- Frame of a robot gripper that holds a thin steel shell, 690 mm across and 4.8 kg, by its rim.
- Datum: tool axis. Angles run anticlockwise, seen from the shell. It sits on an adapter 150 mm across with a 45 mm bore. Eleven M10 screws on a 125 mm circle, every 30°, with 0° left free, clamp it.
- Five gripper cylinders, each 100 mm radially by 56 mm across, centred 344.7 mm out. Two M8 threads in each foot, seen from the shell: one 36 mm inward and 18 mm anticlockwise of its centre, the other 36 mm outward and 18 mm clockwise. Their angles are free but should support the rim all round.
- Each cylinder with its jaws weighs about 1.3 kg. Reckon with 3 g in an emergency stop.
- One valve block, 190 × 80 mm, two M8 threads 160 mm apart, near the middle.
- Hose clips with M10 studs at 145 mm radius, 37°, and at 310 mm, 119°.
- Everything hangs on a robot wrist, so keep it light. 1,500 a year.

One flat plate can carry all the fittings, with no joints to work loose. I laser-cut it from 12 mm 6061-T6, break its outline, tap two M10 threads for the hose clips and paint it.

A 270 mm hub spreads into five arms, 76 mm wide and 395 mm long, which end flush with the cylinders. With its share of the shell each arm carries 2.3 kg, or 68 N at 3 g. Over 270 mm from the adapter's edge it bends 68 × 270³ / (3 × 69,000 × 10,900) = 0.6 mm, which rubber-padded jaws can stand.

The arms are at −40°, 30°, 90°, 150° and 220°. Four gaps are 60° or 70°, and the fifth is 100°, to make room for the valve block on its own 200 × 90 mm pad. A narrow sixth arm, 36 mm wide, reaches the outer hose clip. The inner clip falls on the arm at 30°.

The model, in CadQuery:

```python
"""Gripper star."""

import math
import cadquery as cq


def polar(r, degrees):
    return r * math.cos(math.radians(degrees)), r * math.sin(math.radians(degrees))


def ring(r, count, first=0):
    return tuple(polar(r, first + k * 360 / count) for k in range(count))


TOOL_BOLTS = ring(62.5, 12)[1:]
SHELL_D = 690
SHELL_T = 0.6
CLAMP_ANGLES = (-40, 30, 90, 150, 220)
STAR_T, STAR_HUB, STAR_ARM = 12, 270, (395, 76)
CLAMP_X = (SHELL_D - SHELL_T) / 2
CLAMP_BOLTS = ((-36, 18), (36, -18))
HOSE_LUG, HOSE_ENTRY = (310, 119), (145, 37)  # radius and angle of the hose clips
ISLAND, ISLAND_AT, ISLAND_BOLTS = (190, 80, 60), (40, -135), ((-80, 0), (80, 0))


def star_bolts():
    """The screws of grippers and valve island."""
    bolts = [(x + ISLAND_AT[0], y + ISLAND_AT[1]) for x, y in ISLAND_BOLTS]
    for angle in CLAMP_ANGLES:
        c, s = polar(1, angle)
        for dx, y in CLAMP_BOLTS:
            x = CLAMP_X + dx
            bolts.append((x * c - y * s, x * s + y * c))
    return bolts


def arm(length, width, angle):
    return (
        cq.Workplane("XY")
        .box(length, width, STAR_T, centered=(False, True, False))
        .edges("|Z")
        .fillet(8)
        .rotate((0, 0, 0), (0, 0, 1), angle)
    )


def star_blank():
    star = cq.Workplane("XY").circle(STAR_HUB / 2).extrude(STAR_T)
    for angle in CLAMP_ANGLES:
        star = star.union(arm(*STAR_ARM, angle))
    star = star.union(arm(HOSE_LUG[0] + 20, 36, HOSE_LUG[1]))
    island = (
        cq.Workplane("XY")
        .box(ISLAND[0] + 10, ISLAND[1] + 10, STAR_T, centered=(True, True, False))
        .edges("|Z")
        .fillet(8)
        .translate((*ISLAND_AT, 0))
    )
    return star.union(island)


result = (
    star_blank()
    .faces(">Z")
    .workplane(origin=(0, 0, STAR_T))
    .hole(45)
    .pushPoints(TOOL_BOLTS)
    .hole(11)
    .pushPoints(star_bolts())
    .hole(9)
    .pushPoints([polar(*HOSE_LUG), polar(*HOSE_ENTRY)])
    .hole(10)
)
```
